- Joins a twisting servo to a tilting yoke, in both wrists and the neck of a humanoid robot.
- Datum: where the gimbal's axes cross; z points to the twist servo.
- Twist servo: output face at z 90, 13 mm pilot, four M3 threads on a 26 circle at 45°. Peak 18 N m.
- Yoke: ends at x ±29.3, tilts ±60° about x on 5 mm pins put in from outside, heads 8.5 across and 1.5 high. The pins run in bushes 7 mm outside and 4 long.
- Tilt servo, carried by this part: 40 mm across, 40 long, axis along x at z 55, back face at x −20 with an 11.5 pilot and four M3 threads on a 30 circle at 45°. Its crank and link fill x 20 to 28.8.
- A cover with a 72.6 mm bore surrounds it, held by an M3 screw on each side at z 32.
- 150 a year.

The yoke and the tilt linkage set the inner width. Legs at x ±29.5 leave 0.2 mm beside the yoke and 0.7 beside the linkage. The cover limits the outside, so the legs end at 35.2 and are 5.7 thick and 14 wide.

At 18 N m of twist each pin pushes with about 280 N, 82 mm below the bridge. That bends a leg to some 120 MPa, which 7075 carries easily.

The leg on the −x side grows inward into a block 32 mm wide that meets the tilt servo's back. Its four screw heads sink in beside the narrow leg, where a driver reaches them. The bridge is 8 mm thick, and its screws go up into the twist servo.

The pin heads sink into the legs, so the cover slides over them. One piece milled from a block keeps both pin bores in line with the servo's pilot. It is then anodised.

The model, in build123d:

```python
"""Gimbal fork."""

import math
from dataclasses import dataclass
from build123d import *

X, Y, Z = Vector(1, 0, 0), Vector(0, 1, 0), Vector(0, 0, 1)


def polar(radius, angle):
    return radius * math.cos(math.radians(angle)), radius * math.sin(math.radians(angle))


def seat(origin, back, clock):
    """The place of a servo: middle of its output face, the way to its back, the way from which its screws' angles count."""
    return Plane(origin, x_dir=clock, z_dir=back).location


METRIC = {2: (0.4, 2.4, 3.8, 1.3, 4.3), 2.5: (0.45, 2.9, 4.5, 1.6, 5.2), 3: (0.5, 3.4, 5.5, 2, 6.5), 4: (0.7, 4.5, 7, 2.8, 7.6),
          5: (0.8, 5.5, 8.5, 3.5, 9.2), 6: (1, 6.6, 10, 4, 11), 8: (1.25, 9, 13, 5, 14), 10: (1.5, 11, 16, 6, 17)}
LENGTHS = (4, 5, 6, 8, 10, 12, 14, 16, 18, 20, 22, 25, 30, 35, 40, 45, 50, 55)
TAPPING_L = 13
TAPPING_PILOT = 2.3


@dataclass(frozen=True)
class Servo:
    """Bought hollow-shaft servo actuator with four M3 in each end. It lies along z, output face on z = 0, back toward +z."""
    name: str
    d: float
    length: float
    hub_d: float
    out_pcd: float
    pcd: float
    ratio: int
    rating: tuple
    grams: float
    back_pilot: float
    pilot: float = 13
    pilot_h: float = 1.5
    bore: float = 7


TWIST_SERVO = Servo("Twist servo", 52, 50, 36, 26, 42, 50, (7, 18, 720), 330, 20)
WRIST_SERVO = Servo("Gimbal servo", 40, 40, 28, 20, 30, 100, (5, 11, 480), 185, 11.5, 11.5)
FORK_H, FORK_BRIDGE_T, FORK_LEG, FORK_LEG_HALF, PITCH_SERVO_Z, SLEEVE_SCREW_Z = 90, 8, (29.5, 35.2), 7, 55, 32
GIMBAL_T = 4
TRUNNION_BUSH = 7
SERVO_HALF = WRIST_SERVO.length / 2
POST_D = 9.5
TWIST_AT = seat((0, 0, FORK_H), Z, X)
PITCH_SERVO_AT = seat((SERVO_HALF, 0, PITCH_SERVO_Z), -X, Y)
ADD = Mode.ADD
CUT = Mode.SUBTRACT
FAR = 400  # past any piece


def across(axis, at):
    """The sketch plane square to an axis: (y, z) on x, (x, z) on y, (x, y) on z."""
    return {"x": Plane.YZ.offset(at), "y": Plane.XZ.offset(-at), "z": Plane.XY.offset(at)}[axis]


def bolt_circle(pcd, count, z, start=0):
    return [Vector(*polar(pcd / 2, start + 360 * k / count), z) for k in range(count)]


def image(v):
    return Vector(-v.X, v.Y, v.Z)


def spot(at, point):
    return (at * Pos(Vector(point))).position


def heading(at, way):
    return spot(at, way) - at.position


def chain(bends):
    """A closed wire through bends (start, middle, end), joined by straight lines."""
    edges = []
    for (a, mid, b), following in zip(bends, bends[1:] + bends[:1]):
        if (b - a).length > 1e-6:
            edges.append(Edge.make_three_point_arc(a, mid, b))
        if (following[0] - b).length > 1e-6:
            edges.append(Edge.make_line(b, following[0]))
    return Wire(edges)


def outline(corners):
    """A closed outline through corners (u, v) or (u, v, radius)."""
    bends, points = [], [Vector(*c[:2]) for c in corners]
    for k, (c, p) in enumerate(zip(corners, points)):
        a, b = (points[k - 1] - p).normalized(), (points[(k + 1) % len(points)] - p).normalized()
        if len(c) < 3:
            bends.append((p, p, p))
            continue
        half = math.radians(a.get_angle(b)) / 2
        bends.append((p + a * (c[2] / math.tan(half)), p + (a + b).normalized() * (c[2] / math.sin(half) - c[2]), p + b * (c[2] / math.tan(half))))
    return chain(bends)


def belt(circles):
    """The outline that a belt takes anticlockwise round circles (u, v, radius); a negative radius is a hollow."""
    normals = []
    for (u0, v0, r0), (u1, v1, r1) in zip(circles, circles[1:] + circles[:1]):
        normals.append(math.degrees(math.atan2(v1 - v0, u1 - u0) - math.acos((r0 - r1) / math.hypot(u1 - u0, v1 - v0))))
    bends = []
    for k, (u, v, r) in enumerate(circles):
        a, b = normals[k - 1], normals[k]
        turn = (b - a) % 360 if r > 0 else -((a - b) % 360)
        bends.append(tuple(Vector(u, v) + Vector(*polar(r, a + turn * f)) for f in (0, 0.5, 1)))
    return chain(bends)


def slab(axis, low, high, wire, mode=ADD):
    """Extrudes an outline along an axis."""
    extrude(across(axis, low) * Face(wire), high - low, dir={"x": X, "y": Y, "z": Z}[axis], mode=mode)


def bosses(points, way, d, length, mode=ADD):
    with Locations(*[Plane(Vector(p), z_dir=way).location for p in points]):
        Cylinder(d / 2, length, align=(Align.CENTER, Align.CENTER, Align.MIN), mode=mode)


def holes(points, way, d, depth):
    bosses(points, way, d, depth, CUT)


def blind_threads(points, way, m, depth):
    holes(points, way, m, depth)
    holes(points, way, m - METRIC[m][0], depth + 2 * METRIC[m][0])


@dataclass
class Screws:
    """A set of like screws: where their heads bear, the way they point, what they pass, and how far they may bite."""
    m: float
    seats: list
    way: Vector
    grip: float
    bite: float
    sink: float = 0
    kind: str = "ISO4762"

    length = property(lambda s: TAPPING_L if s.kind == "TAPPING" else max(n for n in LENGTHS if n <= s.grip + s.bite + 1e-6))
    mouths = property(lambda s: [Vector(p) + s.way * s.grip for p in s.seats])
    name = property(lambda s: {"ISO4762": f"Screw M{s.m}x{s.length}", "DIN7984": f"Low screw M{s.m}x{s.length}", "TAPPING": "Shell screw"}[s.kind])

    def at(self, place):
        return Screws(self.m, [spot(place, p) for p in self.seats], heading(place, self.way), self.grip, self.bite, self.sink, self.kind)

    def mirrored(self):
        return Screws(self.m, [image(p) for p in self.seats], image(self.way), self.grip, self.bite, self.sink, self.kind)

    def clear(self):
        """Clearance holes and counterbores."""
        holes(self.seats, self.way, METRIC[self.m][1], self.grip)
        if self.sink:
            holes(self.seats, -self.way, METRIC[self.m][4], self.sink)

    def tap(self, through=0):
        if self.kind == "TAPPING":
            holes(self.mouths, self.way, TAPPING_PILOT, self.length - self.grip + 1)
        elif through:
            holes(self.mouths, self.way, self.m, through)
        else:
            blind_threads(self.mouths, self.way, self.m, self.length - self.grip + 2 * METRIC[self.m][0])

    def posts(self, behind=FAR, ahead=0):
        """Pillars in a shell, which run from the joint face to its wall."""
        return [Solid.make_cylinder(POST_D / 2, behind + ahead, Plane(p - self.way * behind, z_dir=self.way)) for p in self.mouths]


def servo_screws(s, thick, output, sink=0, low=False):
    kind = "DIN7984" if low else "ISO4762"
    if output:
        return Screws(3, bolt_circle(s.out_pcd, 4, sink - thick, 45), Z, thick - sink, 5, sink, kind)
    return Screws(3, bolt_circle(s.pcd, 4, s.length + thick - sink, 45), -Z, thick - sink, 5, sink, kind)


SLEEVE_SCREWS = [Screws(3, [Vector(s * (FORK_LEG[1] + 1.3), 0, SLEEVE_SCREW_Z)], X * -s, 1.3, 5, 10, "DIN7984") for s in (1, -1)]
FORK_SCREWS = servo_screws(TWIST_SERVO, FORK_BRIDGE_T, True, 3).at(TWIST_AT)
PITCH_SERVO_SCREWS = servo_screws(WRIST_SERVO, FORK_LEG[0] - SERVO_HALF, False, 4.5).at(PITCH_SERVO_AT)

inner, outer = FORK_LEG
with BuildPart() as fork:
    slab("x", -outer, outer, belt([(0, 0, FORK_LEG_HALF), (FORK_LEG_HALF, FORK_H, 0), (-FORK_LEG_HALF, FORK_H, 0)]))
    slab("y", -FAR, FAR, outline([(-inner, -20), (inner, -20), (inner, FORK_H - FORK_BRIDGE_T, 4.5), (-inner, FORK_H - FORK_BRIDGE_T)]), CUT)
    slab("y", -16, 16, outline([(-inner, PITCH_SERVO_Z - 16), (-SERVO_HALF, PITCH_SERVO_Z - 16), (-SERVO_HALF, FORK_H - FORK_BRIDGE_T, 4.5), (16, FORK_H - FORK_BRIDGE_T), (16, FORK_H), (-inner, FORK_H)]))
    slab("y", -FORK_LEG_HALF, FORK_LEG_HALF, outline([(-outer, 30), (-inner, 30), (-inner, PITCH_SERVO_Z - 16, 4.5), (-SERVO_HALF, PITCH_SERVO_Z - 16), (-SERVO_HALF, PITCH_SERVO_Z), (-outer, PITCH_SERVO_Z)]))
    holes([(-outer, 0, 0)], X, TRUNNION_BUSH, 2 * outer)
    for side in (1, -1):
        holes([(side * (inner + GIMBAL_T), 0, 0)], X * side, METRIC[5][4], GIMBAL_T)
    holes([(0, 0, FORK_H)], -Z, TWIST_SERVO.pilot, FORK_BRIDGE_T)
    holes([(-outer, 0, PITCH_SERVO_Z)], X, WRIST_SERVO.back_pilot, outer - SERVO_HALF)
    FORK_SCREWS.clear()
    PITCH_SERVO_SCREWS.clear()
    for screws in SLEEVE_SCREWS:
        screws.tap(outer - inner)

result = fork.part
```
